Design the piece that sets a camera robot's upper arm off from its shoulder gearbox and keeps the two on one axis.

Distances run from the gearbox's output face, outwards.
1. Output: 96 mm across, with a 32 mm bore. A rubber cap fills the bore from 6 mm below the face downwards.
2. Upper arm: its flat face must lie at 4.5 mm. First comes a 3 mm plate with a 32.5 mm hole, then a block with a true 32 mm bore.
3. Eight M10 screws on a 68 mm circle run from the arm into the output. A 6 mm dowel, 41 mm from the axis and 22.5° from a screw, locks arm to output directly.
4. Torque up to 140 N m, reversing.
5. A stop groove begins 65 mm from the axis; stay inside it.

Quantity: 100 a year.

Two jobs, spacing and centring, go into one turned 6061-T6 disc with a short pilot on each side. Both pilots belong to the same axis, so the arm runs true to the gearbox.

The disc is 4.5 mm thick and 96 mm across, the same as the output, so the screws clamp over the full face. At 140 N m each of the eight screws' joints must carry 140 / 0.034 / 8 = 515 N by friction. With a coefficient of 0.15 that takes 3.4 kN of clamping per screw, modest for M10.

The pilots are 31.96 mm. The inner one is 3 mm long and stops 3 mm short of the rubber cap. The outer one is 8 mm, because it must pass the 3 mm plate before it enters the true bore by 5 mm. A 22 mm bore lightens the middle.

The dowel's hole is 6.6 mm: the pin locates the arm on the output, and the hub shouldn't fight it. Screw holes are 11 mm.

The model, in build123d:

```python
"""Shoulder hub."""

import math
from dataclasses import dataclass
from build123d import *

LEAD_IN = 0.5
PILOT_PLAY = 0.04
BIG_OUTPUT_Z, BIG_OUTPUT_D, BIG_OUTPUT_CIRCLE, BIG_OUTPUT_BORE = 38, 96, 68, 32
BIG_DOWEL_R = 41
BRACKET_SEAT = 78
UPPER_IN = 120.5
SHOULDER_HUB_T = UPPER_IN - BRACKET_SEAT - BIG_OUTPUT_Z
CLEARANCE = {2.5: 2.9, 3: 3.4, 4: 4.5, 5: 5.5, 6: 6.6, 8: 9, 10: 11}
DOWN = (0, 0, -1)


def polar(r, degrees):
    return r * math.cos(math.radians(degrees)), r * math.sin(math.radians(degrees))


def ring(d, count, z, start=None):
    """Points on a bolt circle, half a step off the x axis unless a start angle is given."""
    start = 180 / count if start is None else start
    return [(*polar(d / 2, start + 360 * k / count), z) for k in range(count)]


def level(points, z):
    return [(p[0], p[1], z) for p in points]


@dataclass
class Holes:
    """Like holes: their mouths, their direction, and the diameter and depth that are drilled."""

    places: list
    along: tuple
    d: float
    depth: float
    blind: bool = False
    tap: float = 0
    thread: float = 0
    counterbore: tuple = (0, 0)
    countersink: float = 0
    fit: bool = False

    def cutter(self):
        r = self.d / 2
        mouth = self.tap / 2 or r
        side = [(mouth, 0)]
        if self.counterbore[0]:
            side = [(self.counterbore[0] / 2, 0), (self.counterbore[0] / 2, self.counterbore[1]), (mouth, self.counterbore[1])]
        if self.countersink:
            side = [(self.countersink / 2, 0), (mouth, self.countersink / 2 - mouth)]
        if self.tap and self.blind:
            side += [(mouth, self.thread), (r, self.thread)]
        side.append((r if self.blind else mouth, self.depth))
        point = r / math.tan(math.radians(59)) if self.blind and self.d < 13 else 0
        outline = Wire.make_polygon([(x, 0, z) for x, z in [(0, 0), *side, (0, self.depth + point)]])
        return Solid.revolve(Face(outline), 360, Axis.Z)

    def seats(self, lift=0):
        """Where the heads of their screws bear."""
        way = Vector(self.along)
        return [Plane(Vector(p) + way * (self.counterbore[1] - lift), z_dir=-way).location for p in self.places]


def cleared(m, places, along, depth):
    return Holes(places, along, CLEARANCE[m], depth)


def drill(*sets):
    """Cuts sets of holes into the part that is being built."""
    for holes in sets:
        with Locations(*[Plane(p, z_dir=holes.along) for p in holes.places]):
            add(holes.cutter(), mode=Mode.SUBTRACT)


def contour(*steps):
    """The half section (r, z) through corners (diameter, z) or (diameter, z, chamfer)."""
    points = [Vector(s[0] / 2, s[1]) for s in steps]
    out = []
    for k, (p, step) in enumerate(zip(points, steps)):
        ends = (points[k - 1], points[(k + 1) % len(points)])
        out += [p + (q - p).normalized() * step[2] for q in ends] if len(step) > 2 else [p]
    return [(p.X, p.Y) for p in out]


def half_section(points):
    with BuildSketch(Plane.XZ) as sketch:
        Polygon(*points, align=None)
    return sketch.sketch


def hub_section(d, thickness, pilot, bore):
    """A spacer from a reducer's output to a link, with a pilot into each"""
    pilot -= PILOT_PLAY
    return contour((bore, -3), (pilot, -3, LEAD_IN), (pilot, 0), (d, 0, LEAD_IN), (d, thickness, LEAD_IN), (pilot, thickness), (pilot, thickness + 8, LEAD_IN), (bore, thickness + 8))


SHOULDER_HUB_SECTION = hub_section(BIG_OUTPUT_D, SHOULDER_HUB_T, BIG_OUTPUT_BORE, 22)
HUB_SCREWS = ring(BIG_OUTPUT_CIRCLE, 8, 0, 0)
SHOULDER_DOWEL = polar(BIG_DOWEL_R, 22.5)
shoulder_hub_holes = [cleared(10, level(HUB_SCREWS, SHOULDER_HUB_T), DOWN, SHOULDER_HUB_T), cleared(6, [(*SHOULDER_DOWEL, SHOULDER_HUB_T)], DOWN, SHOULDER_HUB_T)]

with BuildPart() as hub:
    revolve(half_section(SHOULDER_HUB_SECTION), Axis.Z)
    drill(*shoulder_hub_holes)

result = hub.part
```
